The left wheel arm of a cargo robot needs its pivot end: the part that turns on the pivot pin, takes the spring strut, and holds the motor bracket.

Datum: on the pivot axis, in the strut's plane; x towards the robot's middle, y to the rear, z up.

- Pivot: two flanged bushes, 18 mm outside, 9 mm seated, with flanges 24 x 3. The blocks beside them face each other at x = -18.25 and 66.25; leave 0.25 mm of play at each end.
- Strut: an eye 12 mm wide and 20 across, on an 8 mm pin with 30 mm of bearing length, at y -20.2, z 69.6. It comes from the front and pushes to the rear with up to 500 N, 15 degrees above level.
- Motor bracket: a flat face at y = 22, x -8 to 41, z 14 to 60. It must come back to the same place after service.

Make 5 a year.

Pivot, strut and bracket meet in one piece, so their alignment comes from one milled block of 6061. At five a year a casting isn't worth its pattern.

The boss is 28 mm high, 36 deep and 78 long, which with the bush flanges leaves the 0.25 mm of play at each end. An 18 mm bore runs right through for both bushes, with 5 mm of wall at the thinnest.

A 12 mm wall rises behind it to meet the bracket. Four 5.5 mm holes take screws, and two 5 mm dowel holes bring the bracket back to its place. Taken alone, the strut bends the wall at the lower row of holes with 483 × 45.6 + 129 × 36.2 = 26,700 N mm, or 26.7 N m: its lift acts 36.2 mm ahead of the wall's middle, and adds to its push. With the holes taken off, 1,150 mm³ remain: 23 MPa.

Two ears, each 8.75 mm thick, stand 12.5 mm apart round the strut's eye and measure 30 mm over both, to suit the pin. Above the bracket the wall narrows to the ears' width. Its inner corners have an 11 mm radius for a stout cutter.

The model, in CadQuery:

```python
"""Left yoke."""

import math
import cadquery as cq

CLEAR = {3: 3.4, 4: 4.5, 5: 5.5, 6: 6.6, 8: 9}  # clearance holes, ISO 273 medium
LEAD_IN = 0.5  # chamfer of seats and shaft ends
PROFILE = 30
CLEARANCE = 40
TRAY_T = 8
TRAY_Z = CLEARANCE + TRAY_T  # top faces, from the floor up
LOWER_Z = TRAY_Z + PROFILE
PLATE_T = 10
PLATE_Z = LOWER_Z + PLATE_T
WHEEL_D = 140
AXLE_Z = WHEEL_D / 2
STRUT_Y = -248
STRUT_RISE = 20
STRUT_L = 122
STRUT_ANGLE = 15
EYE_PIN = 8
STRUT_WAY = cq.Vector(0, math.cos(math.radians(STRUT_ANGLE)), math.sin(math.radians(STRUT_ANGLE)))
LOW_EYE = cq.Vector(0, STRUT_Y, PLATE_Z + STRUT_RISE)
TOP_EYE = LOW_EYE + STRUT_WAY * STRUT_L
EARS_W, EARS_GAP, EAR_R = 30, 12.5, 10
PIVOT_Y = -110
PIVOT = cq.Vector(0, PIVOT_Y, AXLE_Z)
CRANK = TOP_EYE - PIVOT
YOKE_IN, YOKE_OUT, YOKE_BOSS, YOKE_BACK, YOKE_R = -63, EARS_W / 2, 14, 22, 11
WALL_IN, WALL_T, WALL_TOP = -49, 12, 60
YOKE_SCREWS = [(x, z) for x in (-32, -20) for z in (24, 50)]
YOKE_DOWELS = [(2, 24), (2, 50)]
DOWEL_D = 5
BUSH_D = 18
YOKE = [(YOKE_IN, -YOKE_BOSS), (YOKE_OUT, -YOKE_BOSS), (YOKE_OUT, CRANK.z + EAR_R), (-YOKE_OUT, CRANK.z + EAR_R), (-YOKE_OUT, WALL_TOP),
        (WALL_IN, WALL_TOP), (WALL_IN, YOKE_BOSS), (YOKE_IN, YOKE_BOSS)]


def mouths(part, size):
    """The round edges of this diameter."""
    return part.edges().filter(lambda e: e.geomType() == "CIRCLE" and math.isclose(2 * e.radius(), size, rel_tol=1e-6))


hand = -1

wall = YOKE_BACK - WALL_T

front = (
    cq.Workplane("XZ")
    .polyline(YOKE)
    .close()
    .extrude(YOKE_BACK, both=True)
    .edges(
        cq.selectors.NearestToPointSelector((-YOKE_OUT, 0, WALL_TOP))
        + cq.selectors.NearestToPointSelector((WALL_IN, 0, YOKE_BOSS))
    )
    .fillet(YOKE_R)
)

# pivot boss, wall and crank
part = (
    cq.Workplane("YZ")
    .polyline([(-YOKE_BOSS, -YOKE_BOSS), (YOKE_BACK, -YOKE_BOSS), (YOKE_BACK, CRANK.z + EAR_R),
               (wall, CRANK.z + EAR_R), (wall, YOKE_BOSS), (-YOKE_BOSS, YOKE_BOSS)])
    .close()
    .extrude(-YOKE_IN, both=True)
    .intersect(front)
)

for x in (-EARS_W / 2, EARS_GAP / 2):  # ears for the strut
    ear = (
        cq.Workplane("YZ", origin=(x, 0, 0))
        .moveTo(wall, CRANK.z - EAR_R)
        .lineTo(CRANK.y, CRANK.z - EAR_R)
        .threePointArc((CRANK.y - EAR_R, CRANK.z), (CRANK.y, CRANK.z + EAR_R))
        .lineTo(wall, CRANK.z + EAR_R)
        .close()
        .moveTo(CRANK.y, CRANK.z)
        .circle(EYE_PIN / 2)
        .extrude((EARS_W - EARS_GAP) / 2)
    )
    part = part.union(ear)

part = part.cut(cq.Workplane("YZ").circle(BUSH_D / 2).extrude(-2 * YOKE_IN, both=True))
part = mouths(part, BUSH_D).chamfer(LEAD_IN)

holes = (
    cq.Workplane("XZ", origin=(0, YOKE_BACK, 0))
    .pushPoints(YOKE_SCREWS)
    .circle(CLEAR[5] / 2)
    .pushPoints(YOKE_DOWELS)
    .circle(DOWEL_D / 2)
    .extrude(WALL_T)
)
part = part.cut(holes)

dowel_mouths = mouths(part, DOWEL_D).filter(lambda e: e.Center().y > YOKE_BACK - LEAD_IN)
pin_mouth = mouths(part, EYE_PIN).filter(lambda e: e.Center().x > YOKE_OUT - LEAD_IN)
part = part.newObject(dowel_mouths.vals() + pin_mouth.vals()).chamfer(LEAD_IN)

if hand < 0:
    part = part.mirror("YZ")

result = part
```
